This part is the root of a robot's thumb. It swings 90° about a servo in the palm and holds a second servo that bends the thumb. Take x along the swing axis from the first servo's idler disc; its output face is at x = 29. Both are 16 mm across with screw holes on a 12 mm circle. The palm's sleeve round that servo reaches 14 mm from the axis on the side where this part swings. The bend axis crosses at x = 53, 54 mm below, and the straight thumb slopes 35° down from the swing axis. The second servo's case is 20 × 34 × 23 mm, lies back along that slope, and has corner holes for tapping screws in both faces and a lead in its side. The thumb's fork is 29 mm wide inside. Fully swung, the palm-facing side at y = −12.4 must clear the forearm within 47 mm of the wrist axis, at x = −33, 8.5 mm up. Each servo stalls at 1.0 N m. Five a year.

The part is mostly a socket for one servo and a fork round another, set at 35° to each other. Printing it solid in ABS gives both in one piece, which suits five a year. The layers lie parallel to the swing axis and run down the arms, so the swing torque bends them along the layers.

Two arms, 4 mm thick and 19 mm wide, reach up to the output and the idler. If one arm takes the full 1.0 N m, it sees about 4 MPa. The idler's arm is recessed to 2.5 mm for its short screws. The body starts 14.5 mm below the axis, 0.5 mm outside the sleeve's sweep.

The body is 27 mm wide, 1 mm clear of the thumb's fork on each side. The bend servo slides in from the mouth with 0.3 mm of play, and screws hold it from both faces. A slot runs from the mouth past its socket, so it goes in already plugged.

On the palm side the heel is cut back by 1.1 mm to let the forearm pass.

The model, in build123d:

```python
"""Thumb base, fully swung. The swing axis is y = z = 0; x runs from the wrist axis, so the idler disc's face is at x = 33 and the output's at x = 62."""

import math
from typing import NamedTuple
from build123d import *

SWING_Y, SWING_Z = 38, -8.5  # where the swing axis lies in the hand: from its middle, and from the wrist axis
THUMB_X, THUMB_Z = 86, -54  # thumb bend axis, below the swing axis
THUMB_SLOPE = 35  # the straight thumb against the swing axis
X, Y, Z = Vector(1, 0, 0), Vector(0, 1, 0), Vector(0, 0, 1)
THUMB_JOINT = Pos(THUMB_X, 0, THUMB_Z) * Rot(0, THUMB_SLOPE, 0)
SHEET = 2.5
RUNNING_FIT = 0.03  # a reamer's oversize round a bought pin
PRINT_PLAY = 0.3
PITCH = {2: 0.4, 2.5: 0.45, 3: 0.5, 4: 0.7, 5: 0.8, 6: 1, 10: 1, 12: 1, 25: 1.5}  # M10 to M25: connector threads
CLEARANCE = {2: 2.4, 2.5: 2.9, 3: 3.4, 4: 4.5, 5: 5.5, 6: 6.6, 8: 9}
HEADS = {  # diameter, height, key
    "ISO4762": {2: (3.8, 2, 1.5), 2.5: (4.5, 2.5, 2), 3: (5.5, 3, 2.5), 4: (7, 4, 3)},
    "ISO7380": {2.5: (4.7, 1.4, 1.5), 3: (5.7, 1.65, 2)},
    "ISO7045": {2: (4, 1.6, 2), 6: (12, 4.6, 6.8)},
    "TAPPING": {2: (3.8, 1.66, 2)},
    "ISO10642": {2.5: (5.6, 1.55, 1.5), 3: (6.72, 1.86, 2), 4: (8.96, 2.48, 2.5), 5: (11.2, 3.1, 3)},
}


def at(point, out=Z, across=None):
    """A place whose z points out of a face."""
    return Location(Plane(point, z_dir=out) if across is None else Plane(point, x_dir=across, z_dir=out))


def ring(place, d, count, start=0):
    return [place * Rot(0, 0, start + 360 * k / count) * Pos(d / 2, 0, 0) for k in range(count)]


def raised(places, by):
    return [p * Pos(0, 0, by) for p in places]


def within(frame, places):
    return [frame * p for p in places]


class Bore(NamedTuple):
    """A hole that runs from its mouth toward the place's -z."""
    place: Location
    d: float
    depth: float
    kind: str = "drill"  # drill, flat (flat-bottomed), ream or tap
    through: bool = True
    sink: float = 0  # diameter of a 90 degree countersink

    @property
    def core(self):
        return self.d - PITCH[self.d] if self.kind == "tap" else self.d

    @property
    def drilled(self):
        """Depth of the full diameter: a blind tap or reamer needs room under its tip."""
        return self.depth + (0 if self.through else {"tap": 3 * PITCH.get(self.d, 0), "ream": 1}.get(self.kind, 0))


def clear(places, m, depth, sunk=False):
    return [Bore(p, CLEARANCE[m], depth, sink=HEADS["ISO10642"][m][0] if sunk else 0) for p in places]


def tapped(places, m, depth, through=False):
    return [Bore(p, m, depth, "tap", through) for p in places]


def recess(places, d, depth):
    return [Bore(p, d, depth, "flat", False) for p in places]


class Servo(NamedTuple):
    """Output axis z, front face at z = 0, tail toward +x."""
    width: float
    nose: float
    tail: float
    depth: float
    horn_d: float
    horn: float  # horn face above the case
    horn_circle: float
    horn_holes: int
    horn_m: float
    case_m: float  # none in a plastic case, whose corner holes take tapping screws
    corners: tuple  # holes in the front and back faces: x at the nose, x at the tail, y
    sides: tuple = ()  # holes in both long sides: (x, depth below the front)

    def face_holes(self, back=False):
        return [at((x, s * self.corners[2], -self.depth * back), -Z if back else Z) for x in self.corners[:2] for s in (1, -1)]

    def side_holes(self, side):
        return [at((x, side * self.width / 2, -deep), side * Y) for x, deep in self.sides]

    def horn_ring(self, count=None, start=0):
        return ring(Pos(0, 0, self.horn), self.horn_circle, count or self.horn_holes, start)

    def socket(self, end):
        """Four ways (RS-485) in each end of a metal case, three (TTL) in each side of a plastic one."""
        if self.case_m:
            return at((self.tail if end > 0 else -self.nose, 0, -self.depth / 2), end * X, Z)
        return at((self.tail / 2, end * self.width / 2, 3.5 - self.depth), end * Y, X)

    @property
    def idler(self):
        return at((0, 0, -self.depth), -Z)

    @property
    def case_holes(self):
        corners = self.face_holes() + self.face_holes(True)
        if self.case_m:
            return tapped(corners + self.side_holes(1) + self.side_holes(-1), self.case_m, SERVO_THREAD) + tapped([self.idler], 3, SERVO_THREAD + 1)
        return recess(corners, TAPPING_PILOT, SERVO_THREAD + 1.5) + recess([self.idler], STUB_D + 2 * RUNNING_FIT, STUB + 0.2)


SERVO_THREAD = 5.5
TAPPING_PILOT = 1.6
STUB_D, STUB = 8, 2  # the micro size's own idler disc, as large as its horn, turns in the back of the case
MICRO = Servo(20, 9.5, 24.5, 23, 16, 3, 12, 4, 2, 0, (-7.5, 22.5, 8))
SHELL_Y = 25
SKIN = 1.8
WALL = 2.2
THENAR_Y = SHELL_Y + 0.6
SWING_HORN_X, SWING_ARM_R, SWING_ARM_T = 62, 9.5, 4
SWING_IDLER_X = SWING_HORN_X - 2 * MICRO.horn - MICRO.depth
THUMB_BASE_Y, THUMB_CLEAR, THUMB_HEEL = 13.5, 14.5, SWING_IDLER_X - SWING_ARM_T
THUMB_BASE = [(THUMB_HEEL, -THUMB_CLEAR, 0), (THUMB_HEEL, -24, 4), (46, -42, 12), (56, -62, 5), (81.2, -66, 3), (95.7, -45.4, 3), (85, -22, 6), (74, -THUMB_CLEAR, 5)]
THUMB_RELIEF, THUMB_RELIEF_D = at((0, THENAR_Y - SWING_Y, -SWING_Z), -Y), 94  # round the wrist axis: the forearm's lip passes the heel of the fully swung thumb
THUMB_SERVO = THUMB_JOINT * at((0, MICRO.depth / 2, 0), Y, -X)
THUMB_WALL = THUMB_BASE_Y - MICRO.depth / 2
THUMB_SERVO_SCREWS = raised(within(THUMB_SERVO, MICRO.face_holes()[2:] + MICRO.face_holes(True)[2:]), THUMB_WALL)
THUMB_LEAD_WAY = (MICRO.tail + 3, MICRO.tail + 13, -3, 4, 3)
THUMB_PLUG_WAY = (-20, 6, -3.35, 3.65, 1.5)  # open from the mouth to past the socket: the servo goes in plugged, and the plug stays in reach
SWING_SCREWS = ring(at((SWING_HORN_X + SWING_ARM_T, 0, 0), X, Z), MICRO.horn_circle, 4)
SWING_IDLER_SCREWS = ring(at((SWING_IDLER_X - SHEET, 0, 0), -X, Z), MICRO.horn_circle, 2)
THUMB_RING = 17.5


def outline(corners):
    """A face through corners (u, v) or (u, v, radius)."""
    points, runs = [Vector(*c[:2]) for c in corners], []
    for k, corner in enumerate(corners):
        here, r = points[k], corner[2] if len(corner) > 2 else 0
        back, ahead = (points[k - 1] - here).normalized(), (points[(k + 1) % len(points)] - here).normalized()
        half = math.radians(back.get_angle(ahead)) / 2
        runs.append((here + back * (r / math.tan(half)), here + (back + ahead).normalized() * (r / math.sin(half) - r), here + ahead * (r / math.tan(half))))
    edges = []
    for run, after in zip(runs, runs[1:] + runs[:1]):
        if (run[0] - run[2]).length > 1e-6:
            edges.append(Edge.make_three_point_arc(*run))
        if (run[2] - after[0]).length > 1e-6:
            edges.append(Edge.make_line(run[2], after[0]))
    return Face(Wire(edges))


def oblong(u0, u1, v0, v1, r=0):
    return [(u0, v0, r), (u1, v0, r), (u1, v1, r), (u0, v1, r)]


def mirrored(half):
    """Corners of an outline that is symmetric about u = 0."""
    return half + [(-c[0], *c[1:]) for c in reversed(half)]


def inset(corners, wall):
    """The corners of the room inside an anticlockwise outline."""
    points, room = [complex(*c[:2]) for c in corners], []
    for before, here, after, corner in zip(points[-1:] + points[:-1], points, points[1:] + points[:1], corners):
        a, b = (here - before) / abs(here - before), (after - here) / abs(after - here)
        p = here + 1j * wall * (a + b) / (1 + (a * b.conjugate()).real)
        room.append((p.real, p.imag, max(corner[2] - wall, 1)))
    return room


def along_x(corners, x0, x1, mode=Mode.ADD):
    return extrude(Plane.YZ.offset(x0) * outline(corners), amount=x1 - x0, dir=X, mode=mode)


def along_y(corners, y0, y1, mode=Mode.ADD):
    return extrude(Plane.XZ.offset(-y0) * outline(corners), amount=y1 - y0, dir=Y, mode=mode)


def along_z(corners, z0, z1, mode=Mode.ADD, place=Location()):
    return extrude(place * Pos(0, 0, z0) * outline(corners), amount=z1 - z0, dir=place.z_axis.direction, mode=mode)


def turned(profile, places=(Location(),), mode=Mode.ADD):
    """Revolves (radius, z) corners about the z of each place."""
    solid = Solid.revolve(Plane.XZ * outline(profile), 360, Axis.Z)
    return add([p * solid for p in places], mode=mode)


def boss(places, d, z0, z1, mode=Mode.ADD):
    return turned([(0, z0), (d / 2, z0), (d / 2, z1), (0, z1)], places, mode)


def drill(holes):
    tools = []
    for h in holes:
        r, core = h.d / 2, h.core / 2
        mouth = [(0, 0), (h.sink / 2, 0), (r, r - h.sink / 2)] if h.sink else [(0, 0), (r, 0)]
        if h.through or h.kind == "flat":
            end = [(r, -h.depth), (0, -h.depth)]
        else:
            end = [(r, -h.depth), (core, -h.depth)] * (core < r) + [(core, -h.drilled), (0, -h.drilled - core * math.tan(math.radians(31)))]
        tools.append(h.place * Solid.revolve(Plane.XZ * outline(mouth + end), 360, Axis.Z))
    for kind in dict.fromkeys(h.kind for h in holes):
        add([t for t, h in zip(tools, holes) if h.kind == kind], mode=Mode.SUBTRACT)


arm = mirrored([(THUMB_BASE_Y - 2, -THUMB_CLEAR - 1), (SWING_ARM_R, 0), (SWING_ARM_R, SWING_ARM_R, SWING_ARM_R)])
room, side = MICRO.depth / 2 + PRINT_PLAY / 2, MICRO.width / 2 + PRINT_PLAY / 2
with BuildPart() as hollow:
    along_y(inset(THUMB_BASE, WALL), -room, room)
    boss([THUMB_RELIEF], THUMB_RELIEF_D + 2 * SKIN, -SKIN, THUMB_WALL, Mode.SUBTRACT)
with BuildPart() as p:
    along_y(THUMB_BASE, -THUMB_BASE_Y, THUMB_BASE_Y)
    fillet([e for f in p.faces().filter_by(Axis.Y) for e in f.edges()], 1.8)
    boss([THUMB_RELIEF], THUMB_RELIEF_D, 0, THUMB_WALL, Mode.SUBTRACT)
    add(hollow.part, mode=Mode.SUBTRACT)
    along_x(arm, THUMB_HEEL, SWING_IDLER_X)
    along_x(arm, SWING_HORN_X, SWING_HORN_X + SWING_ARM_T)
    boss([at((SWING_IDLER_X - SHEET, 0, 0), -X)], THUMB_RING - 1, 0, 3, Mode.SUBTRACT)
    along_z(oblong(-15, 10, -side, side), -MICRO.depth / 2 - room, room - MICRO.depth / 2, Mode.SUBTRACT, THUMB_SERVO)
    along_z(oblong(-30, MICRO.horn_d / 2 + 0.7, -MICRO.horn_d / 2 - 0.7, MICRO.horn_d / 2 + 0.7, 8.5), -30, 10, Mode.SUBTRACT, THUMB_SERVO)
    along_z(oblong(*THUMB_LEAD_WAY), -5, 10, Mode.SUBTRACT, THUMB_SERVO)
    along_z(oblong(*THUMB_PLUG_WAY), 0, 20, Mode.SUBTRACT, THUMB_SERVO * MICRO.socket(1))
    drill(clear(THUMB_SERVO_SCREWS, 2, THUMB_WALL) + clear(SWING_SCREWS, 2, SWING_ARM_T) + clear(SWING_IDLER_SCREWS, 2, SHEET))

result = p.part
```
